Three 12 mm square wooden arms meet at the centre of a multirotor, in channels under an upper frame. This part closes the joint from below and leads the craft onto its stand.

Datum: the stand's mast axis, at the arms' underside; x forward.

- The front arms' lines meet at x = 25 and run at ±60°; the tail arm runs aft.
- M3 bolts pass at (36.5, ±19.9), (49, ±41.6), (−22, 0) and (−39, 0).
- A battery tray lies flat against this part from x = 25 to 61. The four front bolts' heads sit in the tray; the two tail bolts' heads sit in this part.
- The mast's head is a square taper, 25.4 mm wide at 7 mm below the datum, narrowing upward by 25° a side to a 7.7 mm tip. It must find its way in from 9 mm aside.
- Full thrust presses an arm's inner end down with up to about 110 N.
- Storage at 60 °C. 20 a year.

Bolts and arms set a Y, so the part is a flat Y of 3 mm ABS with branches 18 mm wide, 3 mm more than the arm on each side. Webs fill the angles between the branches, so that the arm ends press on a continuous plate and not on three separate tongues.

The mast's head needs a wider mouth than a 3 mm plate can give. A square collar, 31 mm outside, goes 4 mm further down and carries the taper to a 26 mm mouth. Its lip is 2.5 mm thick, and it stops 9.5 mm short of the battery tray.

The front holes are plain 3.4 mm, since those heads lie in the tray. The two tail holes are countersunk from below.

I print it solid, upper face on the bed, with collar and countersinks upward. The face that meets the arms comes out flat, and nothing needs supports.

The part in FreeCAD (millimetres):

```python
"""Lower plate. Its origin lies on the mast's axis at the plate's underside, 3 mm below the brief's datum; CONE_Z, FRAME_TOP and level count from the arms' middle."""

import math
import FreeCAD as App
import Part
from FreeCAD import Vector

STICK = 12
M3_CLEAR = 3.4
M3_SINK = 6.8
ARM_ANGLES = (60, -60, 180)
CONE_ANGLE = 25
CONE_W = 26
CONE_Z = -13
CONE_H = STICK / 2 - CONE_Z
MAST_BOSS = 32
FORK_X = 25  # where the front arms' lines meet
PLATE_T = 3
BRANCH_W, TAIL_BRANCH, FRONT_BRANCH = 18, 46, 58
FRONT_BOLTS = (23, 48)
TAIL_BOLTS = (22, 39)
FRAME_TOP = STICK / 2 + PLATE_T


def polar(radius, angle):
    return Vector(radius * math.cos(math.radians(angle)), radius * math.sin(math.radians(angle)), 0)


def bore(d, mouth, depth, lead_in=0):
    """A round hole's cutter, from its mouth upward."""
    cutter = Part.makeCylinder(d / 2, depth, mouth)
    if lead_in:
        cutter = cutter.fuse(Part.makeCone(d / 2 + lead_in, d / 2, lead_in, mouth))
    return cutter


def countersink(mouth, depth):
    return bore(M3_CLEAR, mouth, depth, (M3_SINK - M3_CLEAR) / 2)


def mast_taper(high, level=0):
    """The taper of the mast's head, for a part whose origin lies at level."""
    base = CONE_W / 2
    top = base - high * math.tan(math.radians(CONE_ANGLE))
    # a wedge narrows along y, so it is stood up
    taper = Part.makeWedge(-base, 0, -base, -top, -top, base, high, base, top, top)
    taper = taper.rotated(Vector(0, 0, 0), Vector(1, 0, 0), 90)
    return taper.translated(Vector(0, 0, CONE_Z - level))


FRONT_BOLT_SPOTS = [Vector(FORK_X, 0, 0) + polar(r, a) for a in ARM_ANGLES[:2] for r in FRONT_BOLTS]
TAIL_BOLT_SPOTS = [Vector(-r, 0, 0) for r in TAIL_BOLTS]


def edge(r, side):
    """A point on the side of the first front branch."""
    return Vector(FORK_X, 0, 0) + polar(r, ARM_ANGLES[0]) + polar(BRANCH_W / 2, ARM_ANGLES[0] + side)


# The Y that takes the arms, with webs between the branches
tips = [Vector(-TAIL_BRANCH, BRANCH_W / 2, 0), edge(FRONT_BRANCH, 90), edge(FRONT_BRANCH, -90)]
half = [
    tips[0],
    Vector(-TAIL_BOLTS[1], BRANCH_W / 2, 0),
    Vector(0, MAST_BOSS / 2 + 4, 0),
    edge(FRONT_BOLTS[1], 90),
    tips[1],
    tips[2],
    edge(FRONT_BOLTS[0] + 6, -90),
]
points = half + [Vector(p.x, -p.y, 0) for p in half[::-1]]
plate = Part.Face(Part.makePolygon(points + [points[0]])).extrude(Vector(0, 0, PLATE_T))


def at_tip(e):
    """Whether an edge is an upright one at a branch's end."""
    c = e.CenterOfMass
    middle = Vector(c.x, abs(c.y), c.z)
    return any(middle.distanceToPoint(t + Vector(0, 0, PLATE_T / 2)) < 0.01 for t in tips)


plate = plate.makeFillet(1.5, [e for e in plate.Edges if at_tip(e)])

# funnel for the mast's head
funnel_w = CONE_W + 5
funnel_h = -(CONE_Z + FRAME_TOP)
funnel = Part.makeBox(funnel_w, funnel_w, funnel_h, Vector(-funnel_w / 2, -funnel_w / 2, -funnel_h))
funnel = funnel.makeFillet(3, [e for e in funnel.Edges if e.BoundBox.ZLength > funnel_h / 2])
part = plate.fuse(funnel).removeSplitter()
part = part.cut(mast_taper(CONE_H, -FRAME_TOP))

for p in FRONT_BOLT_SPOTS:
    part = part.cut(bore(M3_CLEAR, p, PLATE_T))
for p in TAIL_BOLT_SPOTS:
    part = part.cut(countersink(p, PLATE_T))

result = part.removeSplitter()
Part.show(result)
```
